A motor shaft turns this part, and it springs a thin ball bearing oval inside a flexible gear. Datum: the plane of the balls; plus is toward the motor.

- Bearing: inner race 45.2 mm bore, 6.3 mm wide, centred on the datum, 48.35 mm outside when round. It must be sprung 0.4 mm outward on one axis and 0.4 mm inward on the other, and must not creep off under about 200 N of thrust.
- Its snap-in cage, 50 mm bore and 56.6 mm outside, ends at +5.3 mm and must be kept from walking out toward the motor.
- Shaft: 15 mm, with a 5 mm parallel key that needs 2.3 mm of depth in the bore. An end screw holds the part on.
- Room: a hollow in the motor flange, 60 mm across, from +5.6 to +13.6 mm.
- Torque 1.13 Nm rated, 4.4 Nm peak; 5,500 rpm.
- It must come off the shaft for service.
- Yearly need: 10,000.

The oval is the only unusual surface; everything else but the keyway is round. So the part is turned from C45, the oval is milled about the finished bore, and the keyway is broached.

The oval's half axes are 23.01 and 22.21 mm: the race's bore, 0.02 mm tight on diameter, plus and minus 0.4. That fit stresses the race to 206,000 × 0.02 / 45.2 = 91 MPa. It presses with about 6 MPa on 810 mm², which holds some 500 N at friction 0.1, above the 200 N of thrust.

A 47.6 mm shoulder stops the race and stays inside the cage's bore. In front of it a disc, 53 mm across and 1.5 mm thick, overlaps the cage with a 0.3 mm gap, so the cage can't leave its balls.

A 23 mm hub lengthens the bore to 13.75 mm. At peak torque the key carries 4.4 / 0.0075 = 590 N, under 25 MPa on its side. Four M3 holes on a 28 mm circle take a puller.

The part in build123d (millimetres):

```python
"""Cam. The long axis of the oval lies along x. The datum, the plane of the balls, is at z = 27.9, and +z is toward the motor."""

import math
from build123d import *

EDGE = 0.5  # chamfer of the outer edges
LEAD = 0.3  # lead-in of pilots and seats
HOLE_EDGE = 0.25
SCREW_D = 3
MODULE = 0.4
WAVE = MODULE  # how far the balls spring the flexspline out at the long axis, and in at the short one
RACE_FRONT, RACE_W = 32.4, 9
RACE_BORE = 45.2
INNER_RACE_W = 6.3
BALL_Z = RACE_FRONT - RACE_W / 2
DISC_D, DISC_FRONT, DISC_T = 53, 35, 1.5
HUB_D, HUB_FRONT, HUB_FILLET = 23, 38.5, 0.4
SHOULDER_D = 47.6
CAM_GRIP = 0.02  # gauged to each race: 90 MPa in its wall, and it holds 500 N
CAM_REAR, CAM_SHOULDER = BALL_Z - INNER_RACE_W / 2, BALL_Z + INNER_RACE_W / 2
SHAFT_D, KEY_W, KEY_DEPTH = 15, 5, 2.3  # 15 H7 with a DIN 6885 keyway 5 JS9
PULLER_HOLES, PULLER_PCD = 4, 28
KEY_ANGLE, PULLER_ANGLE = -70.5, -13  # from the long axis of the oval


def circle_points(pcd, count, start=0.0):
    """Centres of holes spaced evenly on a circle."""
    angles = [math.radians(start + k * 360 / count) for k in range(count)]
    return [(pcd / 2 * math.cos(a), pcd / 2 * math.sin(a)) for a in angles]


PULLERS = circle_points(PULLER_PCD, PULLER_HOLES, PULLER_ANGLE)


def half_section(points):
    """Half section of a ring from its corners (radius, z)."""
    with BuildSketch(Plane.XZ) as sketch:
        with BuildLine():
            Polyline(*points, close=True)
        make_face()
    return sketch.sketch


def oval(d):
    """Half axes of a circle of diameter d as the cam springs it."""
    return d / 2 + WAVE, d / 2 - WAVE


bore, hub, disc, disc_rear = SHAFT_D / 2, HUB_D / 2, DISC_D / 2, DISC_FRONT - DISC_T
with BuildPart() as cam:
    with BuildSketch(Plane.XY.offset(CAM_REAR)):
        Ellipse(*oval(RACE_BORE + CAM_GRIP))
    extrude(amount=INNER_RACE_W)
    chamfer(cam.faces().sort_by(Axis.Z)[0].edges(), LEAD)
    with BuildSketch(Plane.XZ) as half:
        with BuildLine():
            Polyline(
                (0, CAM_SHOULDER), (SHOULDER_D / 2, CAM_SHOULDER), (SHOULDER_D / 2, disc_rear), (disc, disc_rear), (disc, DISC_FRONT - EDGE), (disc - EDGE, DISC_FRONT),
                (hub, DISC_FRONT), (hub, HUB_FRONT - EDGE), (hub - EDGE, HUB_FRONT), (0, HUB_FRONT), close=True)
        make_face()
        fillet(half.vertices().sort_by_distance((hub, DISC_FRONT, 0))[0], HUB_FILLET)
    revolve(axis=Axis.Z)
    revolve(half_section([(0, CAM_REAR), (bore + LEAD, CAM_REAR), (bore, CAM_REAR + LEAD), (bore, HUB_FRONT - LEAD), (bore + LEAD, HUB_FRONT), (0, HUB_FRONT)]), Axis.Z, mode=Mode.SUBTRACT)
    with BuildSketch():
        Rectangle(bore + KEY_DEPTH, KEY_W, rotation=KEY_ANGLE, align=(Align.MIN, Align.CENTER))
    extrude(amount=HUB_FRONT, mode=Mode.SUBTRACT)
    with Locations(Plane.XY.offset(DISC_FRONT)), Locations(*PULLERS):
        CounterSinkHole(SCREW_D / 2, SCREW_D / 2 + HOLE_EDGE, counter_sink_angle=90)

result = cam.part
```
